We need a housing for the cable and air connections at the back of a robot's base, 300 a year. It closes a window in the base and is handled whenever the robot is plugged in.

The window is 132 wide and 92 high; take its centre as datum. The base offers a flat seat 110 high and at least 191 wide, with M4 threads 8 deep at x ±88, y ±36. The base's back edge stands 53 out from this seat, and the housing should not project beyond it.

It carries two M32 receptacles fitted from behind, with Ø42 shoulders inside and nuts 38 across flats outside. It also carries four M12 air unions, 14 across flats, and one M4 earth point. The fittings reach 20 mm inward, and their cables then turn into the window. Expect tugs on the plugs. The place is indoors and dry.

A folded tray does this without a mould. I use 1.5 mm stainless 304, which needs no paint where plugs scrape it and stays stiff under a tug. The tray is 160 × 108 and 52 deep, so it fits the 110 mm seat with 1 mm to spare on each side and stays 1 mm inside the base's back edge. With 20 mm taken by the fittings, about 30 mm is left for the cables to turn.

Lips 15 mm wide turn outward from the two short walls and take the four screws. The long walls stop 0.5 mm short, so only the lips bear on the seat. The corners are relieved for folding.

The receptacles sit 52 mm apart, which leaves 8 mm between the corners of their nuts. The unions stand in a row above at 24 mm steps. The earth point is a 5.4 mm hole for a clinch nut.

CAD program (build123d, mm):

```python
"""Connector box. The origin is the middle of its outer face, 52 mm out from the window's centre on the seat.
z points in toward the seat, y up, and x to the left as seen from outside."""

from build123d import *

CLEARANCE = {3: 3.4, 4: 4.5, 5: 5.5, 6: 6.6, 8: 9, 16: 18}
CLINCH_HOLE = {3: 4.2, 4: 5.4, 5: 6.4}


def pairs(places):
    """Each place and its mirror image across the x axis."""
    return [(x, side * y) for x, y in places for side in (1, -1)]


BOX_SIZE = (160, 108)
BOX_DEPTH = 52
BOX_T = 1.5
BOX_FLANGE = 15
BOX_SCREWS = pairs([(88, 36), (-88, 36)])
POWER_INLET, SIGNAL_INLET, EARTH_POINT = (-35, -16), (17, -16), (-58, 22)
AIR_INLETS = [(x, 28) for x in (-36, -12, 12, 36)]
INLET_THREAD = 32
UNION_THREAD = 12
PANEL_HOLE_PLAY = 0.3
LOW = (Align.CENTER, Align.CENTER, Align.MIN)


def outline(corners, plane=Plane.XY):
    """A polygon; a corner (u, v, radius) is rounded."""
    with BuildSketch(plane) as sketch:
        area = sum(a[0] * b[1] - a[1] * b[0] for a, b in zip(corners, [*corners[1:], corners[0]]))
        Polygon(*[c[:2] for c in (corners if area > 0 else corners[::-1])], align=None)
        for u, v, *radius in corners:
            if radius:
                fillet(sketch.vertices().sort_by_distance((u, v, 0))[0], radius[0])
    return sketch.sketch


def section(corners):
    """Half a section (r, z), to be revolved about z."""
    return outline(corners, Plane.XZ)


def up(z, x=0, y=0):
    return Plane((x, y, z))


def turned(corners, x=0):
    with BuildPart() as part:
        revolve(section(corners), Axis.Z)
    return Pos(x, 0, 0) * part.part


def sink(plane, places, corners):
    """Cuts a round hole with this half section at each place on a face."""
    tool = turned(corners)
    add([plane.location * Pos(*place) * tool for place in places], mode=Mode.SUBTRACT)


def drill(plane, places, d, depth, mouth=0, above=0):
    """Plain holes or counterbores with a flat end."""
    r = d / 2
    top = [(0, above), (r + mouth, above)] if above else [(0, 0)]
    rim = [(r + mouth, 0), (r, -mouth)] if mouth else [] if above else [(r, 0)]
    sink(plane, places, [*top, *rim, (r, -depth), (0, -depth)])


def bent(path, t, plane):
    """The section of a sheet with square bends of inside radius t; the metal lies left of the path."""
    ways = [(Vector(*b) - Vector(*a)).normalized() for a, b in zip(path, path[1:])]
    lefts = [Vector(-w.Y, w.X) * t for w in ways]
    near, far = [path[0]], [tuple(Vector(*path[0]) + lefts[0])[:2]]
    for corner, a, b in zip(path[1:], lefts, lefts[1:]):
        outside = a.cross(b).Z > 0
        near.append((*corner, 2 * t if outside else t))
        far.append((*tuple(Vector(*corner) + a + b)[:2], t if outside else 2 * t))
    return outline([*near, path[-1], tuple(Vector(*path[-1]) + lefts[-1])[:2], *far[::-1]], plane)


TRAY_RELIEF, TRAY_GAP = 1.2, 0.2


def tray(size, depth, t, lip=0):
    """A box folded up from its floor, with relieved corners; lips turn outward from the two short walls."""
    a, b = size[0] / 2, size[1] / 2
    ends = [(-a, depth), (-a, 0), (a, 0), (a, depth)]
    if lip:
        ends = [(-a - lip, depth - t), (-a, depth - t), (-a, 0), (a, 0), (a, depth - t), (a + lip, depth - t)]
    high = depth - 0.5 * bool(lip)
    with BuildPart() as part:
        for path, half, turn in ((ends, b, 0), ([(-b, high), (-b, 0), (b, 0), (b, high)], a, 90)):
            with BuildPart(mode=Mode.PRIVATE) as walls:
                extrude(bent(path, t, Plane.XZ.offset(half - t - TRAY_GAP)), 2 * (half - t - TRAY_GAP), dir=(0, 1, 0))
                with Locations(*pairs([(0, half - t)])):
                    Box(400, 2 * t, 2 * t + TRAY_RELIEF, align=LOW, mode=Mode.SUBTRACT)
            add(walls.part, rotation=(0, 0, turn))
    return part.part


BOX_HOLES = [([POWER_INLET, SIGNAL_INLET], INLET_THREAD + PANEL_HOLE_PLAY), (AIR_INLETS, UNION_THREAD + PANEL_HOLE_PLAY), ([EARTH_POINT], CLINCH_HOLE[4])]

with BuildPart() as part:
    add(tray(BOX_SIZE, BOX_DEPTH, BOX_T, BOX_FLANGE))
    for places, d in BOX_HOLES:
        drill(up(BOX_T), places, d, BOX_T)
    drill(up(BOX_DEPTH), BOX_SCREWS, CLEARANCE[4], BOX_T)

result = part.part
```
